- **Job:** front spacer layer in the round housing of a steered robot wheel. It holds down three bearings and ties the housing together.
- **Datum:** steering axis; z = 0 at the top of the housing ring below. Headings run from the front.
- **Above:** a plate at z 9.4, outer radius 47.5.
- **Bearings:** 5 x 13 x 4, upright, at radius 42.5, headings 0 and ±72°. Their top faces lie at z -0.6; only the inner rings (7.6 across) may be touched.
- **Screws:** from below, an M5 through each bearing, ending at z 9.0. From above, two M4 pass right through at radius 43.4, ±35.5°.
- **Pegs:** 2.4 across and 1.6 long, from both neighbours, at radius 43.5, ±58°. Their spacing scatters by up to 0.37.
- **Keep clear:** a gear turning inside, radius 37.2; motor pads beyond ±80°.
- **Load:** up to 34 N upward at one bearing.
- **Environment:** dry, dusty rooms, 5 to 35 °C.
- **Quantity:** 40 a year.

Three bearings must be clamped by their inner rings alone, in a layer 9.4 mm high. A PETG print does this without tooling. It lies with its top face on the bed, so the bearing pads are printed as top faces.

The band runs from radius 39.5 to 47.5. That is too narrow for a good wall round the M5 screws, so each gets an 8.8 mm boss. The bosses reach in to radius 38.1 and stay 0.9 mm off the gear. Pads 7.4 mm across and 0.6 high touch the inner rings and leave the outer rings free.

The screws form their threads in 4.3 mm holes, with 9.6 mm of engagement, nearly two diameters. The M4 screws pass through 4.4 mm holes.

On each face one peg enters a round 2.6 mm hole, which locates, and the other a slot 3.4 long, which absorbs the scatter. The ends stop at ±79°, just past the outer bosses and short of the motor pads.

The part in build123d (millimetres):

```python
"""Front arc."""

from math import cos, radians, sin
from build123d import *

UP = (Align.CENTER, Align.CENTER, Align.MIN)
DOWN = (Align.CENTER, Align.CENTER, Align.MAX)
CLEAR = {3: 3.3, 4: 4.4, 5: 5.3}  # clearance holes
PILOT = {3: 2.6, 4: 3.5, 5: 4.3}  # holes in which a screw forms its own thread
PEG_HOLE = 2.6
PEG_DEPTH = 2.2
PEG_SLOT_L = 3.4  # of a pair of pegs, one stands in a slot, which takes up 0.5 either way in their distance
HOUSING_R = 47.5
OPENING_R = 39.5
PAD_D = 7.4
PAD_H = 0.6
STATION_BOSS_D = 8.8
ARC_H = 9.4
ARC_OVERRUN = 7
STATION_R, STATIONS = 42.5, (0, 72, 144, -144, -72)
PEG_R = 43.5
FRONT_ARC_PEG = 58
ARCH_SCREW_R = 43.4
FRONT_LEG = 35.5


def polar(r, heading):
    return (r * sin(radians(heading)), -r * cos(radians(heading)))


def both_sides(points):
    return [(side * x, y) for x, y in points for side in (1, -1)]


FRONT_LEG_XY = both_sides([polar(ARCH_SCREW_R, FRONT_LEG)])
FRONT_ARC_PEG_XY = both_sides([polar(PEG_R, FRONT_ARC_PEG)])


def turned(profile):
    """A solid of revolution about Z, from (radius, height) corners."""
    with BuildPart() as body:
        with BuildSketch(Plane.XZ):
            Polygon(*profile, align=None)
        revolve(axis=Axis.Z)
    return body.part


def bore(d, depth, lead=0.3):
    """The room of a hole that runs down from z = 0, with a lead-in."""
    return turned([(0, 0), (d / 2 + lead, 0), (d / 2, -lead), (d / 2, -depth), (0, -depth)])


def holes(points, z, d, depth, from_below=False):
    """The rooms of holes with a lead-in that start in the face at z."""
    return [Location((x, y, z), (180 * from_below, 0, 0)) * bore(d, depth) for x, y in points]


def hole_and_slot(pair, z, from_below=False, lead=0.3):
    """The rooms for two pegs in a line along x: a round hole for the first, which locates, and a slot for the second, which only clocks."""
    with BuildPart() as slot:
        with BuildSketch():
            SlotOverall(PEG_SLOT_L, PEG_HOLE)
        extrude(amount=-PEG_DEPTH)
        with BuildSketch():  # lead-in
            SlotOverall(PEG_SLOT_L + 2 * lead, PEG_HOLE + 2 * lead)
        extrude(amount=-lead, taper=45)
    return holes(pair[:1], z, PEG_HOLE, PEG_DEPTH, from_below) + [Location((*pair[1], z), (180 * from_below, 0, 0)) * slot.part]


def sector(r_in, r_out, start, end):
    """Part of a ring between two headings."""
    with BuildSketch() as outline:
        with BuildLine():
            for r in (r_in, r_out):
                ThreePointArc(polar(r, start), polar(r, (start + end) / 2), polar(r, end))
            for heading in (start, end):
                Line(polar(r_in, heading), polar(r_out, heading))
        make_face()
    return outline.sketch


stations = (STATIONS[4], STATIONS[0], STATIONS[1])
leg_xy = FRONT_LEG_XY
leg_hole = CLEAR[4]
peg_xy = FRONT_ARC_PEG_XY

plan = sector(OPENING_R, HOUSING_R, stations[0] - ARC_OVERRUN, stations[-1] + ARC_OVERRUN)
station_xy = [polar(STATION_R, a) for a in stations]
with BuildPart() as arc:
    extrude(plan, ARC_H, dir=(0, 0, 1))
    rims = arc.edges().filter_by(GeomType.CIRCLE)
    chamfer(rims.group_by(SortBy.RADIUS)[-1], 0.2)
    with Locations(station_xy):
        Cylinder(STATION_BOSS_D / 2, ARC_H, align=UP)  # bosses
        Cylinder(PAD_D / 2, PAD_H, align=DOWN)
    add(holes(station_xy, -PAD_H, PILOT[5], ARC_H + PAD_H, True), mode=Mode.SUBTRACT)
    with Locations(leg_xy):
        Hole(leg_hole / 2)
    add(hole_and_slot(peg_xy, 0, True) + hole_and_slot(peg_xy, ARC_H), mode=Mode.SUBTRACT)  # round on the +x side

result = arc.part
```
